Background: the magnets of a four-pole servo rotor sit on a body, which carries their flux from pole to pole and their torque to the shaft.

- Shaft seat 28.04, with a 6 mm key that stands 2.5 out of it.
- Magnets: two rows of arcs, each 25 long, 0.3 apart, 78 across outside. Their inside is ground to suit this part. They must be at least 15 thick.
- A ring is pressed on the shaft at each end and must not squeeze the magnets.
- About 0.4 T in the air gap, at a stator bore of 80.
- Peak torque 14 N m; 2,000 rpm.
- The magnets are bonded on.
- Yearly need: 3,000.

Magnet flux in a rotor that turns with the field is steady, so the core needs no laminations. A solid ring of C45, turned from bar, does the job.

- The outside is 46. With 0.05 for adhesive, that leaves the magnets almost 16 thick. The wall is (46 - 28) / 2 = 9 and carries about 0.4 x 80 / 4 / 9 = 0.9 T.
- The keyway reaches 2.8 into the wall, clear of the key's top. It leaves 6.2 there, at 1.3 T at most, still short of saturation.
- The length is 51 against 50.3 for both rows with their gap. The end rings stop on the core and leave the magnets 0.35 free at each end.
- The 28 bore shrinks on the 28.04 seat. The key fixes the angle and backs up the fit.

CAD program (CadQuery, mm):

```python
"""Rotor core."""

import cadquery as cq

LEAD_IN = 0.5
CORE_SEAT = 28
CORE_KEY_W = 6
KEYWAY_W, KEYWAY_TO = CORE_KEY_W + 0.04, CORE_SEAT / 2 + 2.8       # in core and rings
CORE_D = 46
CORE_LEN = 51


def ring(inner, outer, length, lead=0):
    """A plain ring, with a lead-in on its four edges."""
    body = cq.Workplane("XY").circle(outer / 2).circle(inner / 2).extrude(length)
    if not lead:
        return body
    return body.faces("<Z or >Z").edges().chamfer(lead)


def keyway(length):
    return cq.Workplane("XY").box(KEYWAY_TO, KEYWAY_W, length, centered=(False, True, False))


core = ring(CORE_SEAT, CORE_D, CORE_LEN, LEAD_IN).cut(keyway(CORE_LEN))

result = core
```
